In the hollow leg of a field robot's wheel drive, an idler sprocket takes up the chain's slack, and this post carries it. The leg's wall is 4 mm thick and has a level slot 12.3 mm wide and 61 mm long, along which the post must slide and then be locked from outside, over a 3 mm cover plate. The sprocket's bearing has a 12 mm bore and an inner ring 17 mm across and 10 mm wide, which must start 8 mm inside the wall. When the robot reverses, the chain presses on it with up to 1 kN along the slot. The leg can be damp. Forty a year.

The post must slide without turning, then hold 1 kN by clamping. I turn it from 303 stainless, which cuts well and does not rust in a damp leg, and mill one end to a tenon.

The tenon is 17 × 12 mm and 3.5 mm deep, half a millimetre less than the wall, so the outside screw grips the wall between the cover plate and the post's 30 mm flange. An M8 at about 10 kN holds some 1.5 kN by friction on each face.

A 17 mm shoulder, 8 mm from the wall, meets only the bearing's inner ring. The 11.98 mm journal is 9.5 mm long, so a washer clamps the 10 mm ring and not the post's end. The chain bends the journal by 1 kN × 5 mm, about 37 MPa.

One M8 thread runs right through and serves the screws at both ends.

The model, in build123d:

```python
"""Idler post. z runs inward from the leg's wall, in whose slot the tenon slides."""

from build123d import *

CHAIN_X = -85
IDLER_BORE = 12
IDLER_W = 10
IDLER_TENON = (17, 12, 3.5)
LEG_X = -98
LEG_W = 60
LEG_WALL = 4
FIT = 0.02  # off the shaft, where a hub slides on
Z = Vector(0, 0, 1)
BASE = (Align.CENTER, Align.CENTER, Align.MIN)


def half_section(*points):
    """Half the section of a round piece, as (diameter, z); a third number chamfers that corner."""
    corners = [Vector(p[0] / 2, 0, p[1]) for p in points]
    path = []
    for k, (p, corner) in enumerate(zip(points, corners)):
        path += [corner + (corners[n % len(corners)] - corner).normalized() * p[2] for n in (k - 1, k + 1)] if len(p) > 2 else [corner]
    return Face(Wire.make_polygon(path))


def drill(d, depth, way, points):
    with Locations(*[Plane(p, z_dir=way).location for p in points]):
        Cylinder(d / 2, depth, align=BASE, mode=Mode.SUBTRACT)


IDLER_WALL = LEG_X + LEG_W / 2 - LEG_WALL
IDLER_SEAT = IDLER_WALL - CHAIN_X - IDLER_W / 2

length, width, depth = IDLER_TENON
end = IDLER_SEAT + IDLER_W - 0.5
with BuildPart() as post:
    revolve(half_section((0, 0), (30, 0), (30, 4, 0.5), (17, 4), (17, IDLER_SEAT), (IDLER_BORE - FIT, IDLER_SEAT), (IDLER_BORE - FIT, end, 0.5), (0, end)), Axis.Z)
    with BuildSketch():
        SlotOverall(length, width)
    extrude(amount=-depth)
    drill(8, end + depth, -Z, [(0, 0, end)])

result = post.part
```
